Bed of a small bench CNC lathe; 200 a year. Datum: middle of the front end, on the bench; y runs rearward, z up.

- Saddle: 101.6 wide, 92 long, slides along y on a plane at z = 34.5. It is guided by a dovetail 7 high, 57.7 across its root, with 55 degree flanks. Its front face travels from y = 12, where it needs a hard stop, to y = 138.
- Headstock riser: 53.3 x 76.2, from y = 230 on z = 41.5. It takes two 1/4-20 bolts from below at y = 242.7 and 293.5, and 4 mm dowels at (-18, 242.7) and (18, 293.5).
- Feed motor mount on the front end: two 8-32 screws at x = ±10, z = 36.
- Bench: four number 10 screws at x = ±58, y = 19.05 and 285.75, to be reached with the saddle fitted.
- Loads: 150 N drilling thrust along y at z = 99; 390 N from the feed screw.
- Chips and oil; the operator wants to read the saddle's position.

Slideway, riser seat and feet all run along y, so one constant section can carry them. I saw it from a 6061-T6 extrusion, 304.8 mm long, and mill the faces that matter. The riser overhangs the rear end by 1.4 mm.

The foot widens to 127 mm, which puts the bench screws outside the saddle. Their 9.5 mm counterbores clear its edge by 2.4 mm, so a key reaches them past the saddle. A relief 81 wide and 4.3 deep leaves two feet of 23 mm to mill flat.

The riser bolts' heads sit 21 mm up, with 20.5 mm of metal above them. The stop is a 4 mm dowel at y = 10, standing 3 mm proud, so the saddle halts at y = 12.

Hard anodising protects the ways from chips. Threads and dowel holes are masked, since the 3.98 mm holes must stay a press fit. A 5 in scale in twentieths is engraved on top.

The model, in CadQuery:

```python
"""Base."""

import math
import cadquery as cq

INCH = 25.4
UP = (0, 0, 1)
REAR = (0, 1, 0)
EDGE = 0.3  # broken edges and lead-ins
THREAD = {"2-56": (2.18, 0.454, 1.75), "5-40": (3.18, 0.635, 2.55), "6-32": (3.51, 0.794, 2.7), "8-32": (4.17, 0.794, 3.4),
          "10-32": (4.83, 0.794, 4.05), "1/4-20": (6.35, 1.27, 5.1), "3/8-24": (9.53, 1.058, 8.5), "3/4-16": (19.05, 1.588, 17.5)}
TAP_LEAD = 3  # pitches of drilled hole under a blind thread
CLEAR_10 = 5.2  # clearance for a number 10 screw
FLANK = 55
LEAN = 1 / math.tan(math.radians(FLANK))
WAY_H = 7
WAY_LAND = 0.6
TICK_DEEP, TICK_PITCH = 0.2, INCH / 20
TICK_L = {20: 6.5, 10: 5, 2: 3.8, 1: 2.5}  # every n-th tick: its length
BASE_L, BASE_W, BASE_FOOT, BASE_KNEE = 12 * INCH, 5 * INCH, 7, 26
SHOULDER_W, SHOULDER_Z = 4 * INCH, 34.5
BASE_H = SHOULDER_Z + WAY_H
Z_WAY = 28.85  # half the dovetail's root
RELIEF_W, RELIEF_H = 81, 4.3
BENCH_X, BENCH_Y, BENCH_D, BENCH_SEAT = 58, 0.75 * INCH, 9.5, 9
Z_SCALE_X, Z_SCALE_Y, Z_SCALE_INCHES = -14.5, INCH / 2, 5
END_GAP = 12  # the stop pin holds the saddle's front face this far from the feed motor mount, so that the backlash nut on the saddle never meets the preload nut that turns with the feed screw
STOP_PIN_X, STOP_PIN_H = -15.5, 3
SCREW_OFF = 6  # a leadscrew's axis from its slide
Z_SCREW_Z = WAY_H + SCREW_OFF
MOUNT_HOLES = [(-10, -11.5), (10, -11.5)]
MOUNT_TAP = 10.2
CASE_Y = 230
RISER_BOLTS, RISER_BOLT_HOLE, RISER_BOLT_HEAD, RISER_BOLT_SEAT = (INCH / 2, 2.5 * INCH), 6.8, 10.5, 21
DOWELS, DOWEL_D, DOWEL_L, DOWEL_SEAT = [(-18, INCH / 2), (18, 2.5 * INCH)], 4, 12, 3.98


def tap(places, size, depth):
    """A blind tapped hole at each place, drilled on under its thread."""
    d, pitch, drill = THREAD[size]
    return places.cboreHole(drill, d, depth, depth + TAP_LEAD * pitch)


def male_way(root):
    """One side of a male dovetail, from its root up."""
    tip = root + (WAY_H - WAY_LAND) * LEAN
    return [(root, 0), (tip, WAY_H - WAY_LAND), (tip, WAY_H)]


def mirrored(points):
    return [(-u, v) for u, v in reversed(points)]


def ticks(inches):
    """Place and length of each tick of an inch scale."""
    return [(k * TICK_PITCH, next(length for every, length in TICK_L.items() if k % every == 0)) for k in range(20 * inches + 1)]


def v_groove(length):
    """An engraved line along y, under z = 0."""
    ends = (
        cq.Workplane("YZ")
        .polyline([(-TICK_DEEP, 0), (0, -TICK_DEEP), (length, -TICK_DEEP), (length + TICK_DEEP, 0)])
        .close()
        .extrude(TICK_DEEP, both=True)
    )
    return (
        cq.Workplane("XZ", origin=(0, -TICK_DEEP, 0))
        .polyline([(-TICK_DEEP, 0), (0, -TICK_DEEP), (TICK_DEEP, 0)])
        .close()
        .extrude(-length - 2 * TICK_DEEP)
        .intersect(ends)
        .solids()
        .val()
    )


def scale_lines(inches, place):
    grooves = {length: v_groove(length) for length in TICK_L.values()}
    return cq.Compound.makeCompound([grooves[length].moved(place * cq.Location((along, 0, 0))) for along, length in ticks(inches)])


BASE_SIDE = [(RELIEF_W / 2 - 2, RELIEF_H), (RELIEF_W / 2, RELIEF_H - 2), (RELIEF_W / 2, 0), (BASE_W / 2, 0), (BASE_W / 2, BASE_FOOT),
             (SHOULDER_W / 2, BASE_KNEE), (SHOULDER_W / 2, SHOULDER_Z)]
BENCH_HOLES = [(x, y) for x in (-BENCH_X, BENCH_X) for y in (BENCH_Y, BASE_L - BENCH_Y)]
BASE_END_HOLES = [(x, SHOULDER_Z + Z_SCREW_Z + z) for x, z in MOUNT_HOLES]
BASE_PINS = {"riser's dowels": ([(x, CASE_Y + y) for x, y in DOWELS], DOWEL_L / 2), "stop pin": ([(STOP_PIN_X, END_GAP - DOWEL_D / 2)], DOWEL_L - STOP_PIN_H)}

side = BASE_SIDE + [(x, SHOULDER_Z + z) for x, z in male_way(Z_WAY)]
shoulder = cq.Workplane("XY", origin=(0, 0, SHOULDER_Z))
underside = cq.Workplane("YX", origin=(0, CASE_Y, 0))
top = cq.Workplane("XY", origin=(0, 0, BASE_H))
front = cq.Workplane("XZ")

base = (
    cq.Workplane("XZ")
    .polyline(side + mirrored(side))
    .close()
    .extrude(-BASE_L)
    .copyWorkplane(shoulder)
    .pushPoints(BENCH_HOLES)
    .cboreHole(CLEAR_10, BENCH_D, SHOULDER_Z - BENCH_SEAT, SHOULDER_Z)
    .copyWorkplane(underside)
    .pushPoints([(y, 0) for y in RISER_BOLTS])
    .cboreHole(RISER_BOLT_HOLE, RISER_BOLT_HEAD, RISER_BOLT_SEAT, BASE_H)
)
for places, depth in BASE_PINS.values():
    base = (
        base.copyWorkplane(top)
        .pushPoints(places)
        .cskHole(DOWEL_SEAT, DOWEL_SEAT + 2 * EDGE, 90, depth)
        .copyWorkplane(top)
        .pushPoints(places)
        .hole(DOWEL_D - 0.2, depth + 2)
    )
base = tap(base.copyWorkplane(front).pushPoints(BASE_END_HOLES), "8-32", MOUNT_TAP)
scale_place = cq.Location(cq.Plane((Z_SCALE_X, Z_SCALE_Y, BASE_H), REAR, UP))
base = base.cut(scale_lines(Z_SCALE_INCHES, scale_place))

result = base
```
